A drone's electronics sit in a body under a removable canopy, and this seal closes the joint between the two rims. Sizes are in mm from the body's centre.

- The rims' outer outline is symmetric about both axes. One quarter runs through (172, 31), (143, 58), (119, 124), (112.9, 133.5), (59.2, 164.5) and (53, 172), with 5 mm corner radii.
- The closed rims stand 2 mm apart. The body's is 2.8 mm wide and the canopy's 2 mm, or 2.8 mm over the middle 30 mm at nose and tail (y = ±172).
- At six places a rubber plug, flush with the body's rim, interrupts it to a depth of 3.4 mm.
- The canopy's moulding leaves a stub under its outer edge at the tail, 24 mm wide and up to 1.2 mm in. The seal must clear it.
- Posts inside begin 8 mm in from the outline.
- It must keep out hosing, dust and fertiliser, and stay put when the canopy comes off.
- 3,000 a year.

The seal has to fill a 2 mm gap under light screw force, so I use closed-cell EPDM sponge, 3 mm thick, which the rims squeeze by a third. Solid rubber would need far more force for the same squeeze. A self-adhesive back holds it on the body when the canopy is lifted.

It is die-cut as one ring, so there is no butt joint to leak. The outer edge lies 0.3 mm inside the outline, so it doesn't show or peel. The strip is 5 mm wide, enough to bridge the full 3.4 mm depth of the rubber plugs, and it stays clear of the posts.

At the tail a shallow notch, 30 mm long, brings the edge 1.3 mm in from the outline, past the moulding stub; the strip is still 4 mm wide there. The nose has the same notch, so the ring can be stuck on either way round.

The model, in CadQuery:

```python
"""Canopy gasket. Stuck on the body's rim, either way round; the canopy squeezes it by a third."""

import math
import cadquery as cq

FACE_X, FACE_HALF, SHOULDER, FLANK = 172, 31, (119, 124), (143, 58)
NOSE_HALF = 53  # the nose stands out between two cheeks, each with a crease beside its arm
BODY_CORNER = 5
GATE_RELIEF_W, GATE_RELIEF = 30, 1.3  # at nose and tail the seal steps in, clear of the gate's stub under the canopy's rim
GASKET_T, GASKET_W = 3, 5


def turned(point, degrees):
    x, y = point
    c, s = math.cos(math.radians(degrees)), math.sin(math.radians(degrees))
    return (x * c - y * s, x * s + y * c)


QUARTER = [(FACE_X, FACE_HALF), FLANK, SHOULDER, turned((FACE_X, -FACE_HALF), 60), turned((FACE_X, FACE_HALF), 60), (NOSE_HALF, FACE_X)]
HALF = QUARTER + [(-x, y) for x, y in reversed(QUARTER)]
OUTLINE = HALF + [(-x, -y) for x, y in HALF]


def inset(points, by):
    """The counterclockwise polygon with every side moved inward."""
    corners = [cq.Vector(*p) for p in points]
    up = cq.Vector(0, 0, 1)
    moved = []
    for before, corner, after in zip(corners[-1:] + corners, corners, corners[1:] + corners[:1]):
        first, second = (up.cross(side).normalized() for side in (corner - before, after - corner))
        shifted = corner + (first + second) * (by / (1 + first.dot(second)))
        moved.append((shifted.x, shifted.y))
    return moved


def rounded(points, radius):
    """A flat plate of the gasket's thickness with round corners."""
    return cq.Workplane("XY").polyline(points).close().extrude(GASKET_T).edges("|Z").fillet(radius)


gate_reliefs = (
    cq.Workplane("XY")
    .pushPoints([(0, -FACE_X), (0, FACE_X)])
    .slot2D(GATE_RELIEF_W, 2 * GATE_RELIEF)
    .extrude(GASKET_T)
)

result = (
    rounded(inset(OUTLINE, 0.3), BODY_CORNER)
    .cut(rounded(inset(OUTLINE, 0.3 + GASKET_W), BODY_CORNER / 2))
    .cut(gate_reliefs)
)
```
